A robot's suspension lever crosses its sealed electronics box from side to side. This part keeps the spray that comes in with the lever away from the boards.

- The box's walls are 177.6 mm apart. Each has an opening 48 wide and 50 high, standing on the shelf, with upper corners of radius 8.
- The lever turns about an upright axis in the middle of the openings. With its fixings it reaches 30 above the shelf, and it swings to 20 either side of the middle.
- The shelf has captive M4 threads 31 in front of and behind that axis, midway between the walls.
- A circuit board's edge stands 39 in front of the axis, and leads cross 60 above the shelf. Behind the axis, at 38, an aluminium angle 25 high runs across the shelf.
- The part is lowered in from above, after the lever, and must come out again for service.
- It carries no load. 25 a year.

Only the inside of the tunnel gets wet, so the shelf can be its floor. That makes the part an upturned channel with feet, which drops over the lever that is already there.

The inside repeats the wall openings, 48 x 50 with 8 mm corners, so no ledge collects water at the ends. It leaves 4 mm beside the swinging lever.

Walls of 2 mm bring the roof to 52, under the leads at 60. The feet reach 36 from the axis, 3 mm short of the board and 2 mm short of the angle, and the two 4.5 mm screw holes sit in the middle of their width.

Powder printing holds about 0.3 %, or 0.5 mm on this length. With 0.2 mm at each wall, a part at the long end would be 0.1 mm longer than the space between the walls. So the part is 176 mm long, which leaves 0.8 mm at each wall. Sealant fills that gap and beds the feet, while the screws hold it as the sealant sets.

Powder-printed PA12 suits a tough, unloaded part at 25 a year. It needs no tool and no joint along the corners.

The part in build123d (millimetres):

```python
"""Lever tunnel. It is bedded in sealant on the shelf and against both walls."""

from build123d import *

CLEAR = {2.5: 2.9, 3: 3.4, 4: 4.5, 5: 5.5, 6: 6.6}  # ISO 273
LEVER_Y = 145
SHEET = 1.2
FRAME_X = 90
INNER_X = FRAME_X - SHEET
TUNNEL_W, TUNNEL_H, TUNNEL_R, TUNNEL_FOOT = 48, 50, 8, 11  # inside; the lever crosses the box in it
TUNNEL_SCREWS = [(0, LEVER_Y + s * (TUNNEL_W + TUNNEL_FOOT + 3) / 2) for s in (-1, 1)]
PRINT_WALL = 2
DOWN = (Align.CENTER, Align.CENTER, Align.MAX)


def face_at(origin, out):
    """A plane on a face, z pointing out of the metal."""
    return Plane(origin=origin, z_dir=out)


def hole(origin, out, d, depth, lead=0.0):
    with Locations(face_at(origin, out)):
        Cylinder(d / 2, depth, align=DOWN, mode=Mode.SUBTRACT)
        if lead:
            Cone(d / 2, d / 2 + lead, lead, align=DOWN, mode=Mode.SUBTRACT)


def outline(points, radius=0.0, inward=0.0):
    """A polygon, set in by inward; radius: one for all corners, or one for each."""
    with BuildSketch() as shape:
        turn = sum(a[0] * b[1] - b[0] * a[1] for a, b in zip(points, points[1:] + points[:1]))
        Polygon(*(points if turn > 0 else points[::-1]), align=None)
        if inward:
            offset(amount=-inward, kind=Kind.INTERSECTION)
        for point, r in zip(points, radius if isinstance(radius, (list, tuple)) else [radius] * len(points)):
            if r:
                fillet(shape.vertices().sort_by_distance((*point, 0))[0], r)
    return shape.sketch


def tunnel_section(wall=0.0):
    half, top = TUNNEL_W / 2 + wall, TUNNEL_H + wall
    return outline([(-half, 0), (half, 0), (half, top), (-half, top)], [0, 0, TUNNEL_R + wall, TUNNEL_R + wall])


with BuildPart() as tunnel:
    with BuildSketch(Plane.YZ):
        add(tunnel_section(PRINT_WALL))
        Rectangle(TUNNEL_W + 2 * TUNNEL_FOOT + 2, PRINT_WALL, align=(Align.CENTER, Align.MIN))
        add(tunnel_section(), mode=Mode.SUBTRACT)
    extrude(amount=INNER_X - 0.8, both=True)  # room for sealant at each wall, as the print may come out 0.5 longer
    for x, y in TUNNEL_SCREWS:
        hole((x, y - LEVER_Y, 0), (0, 0, -1), CLEAR[4], PRINT_WALL)

result = tunnel.part
```
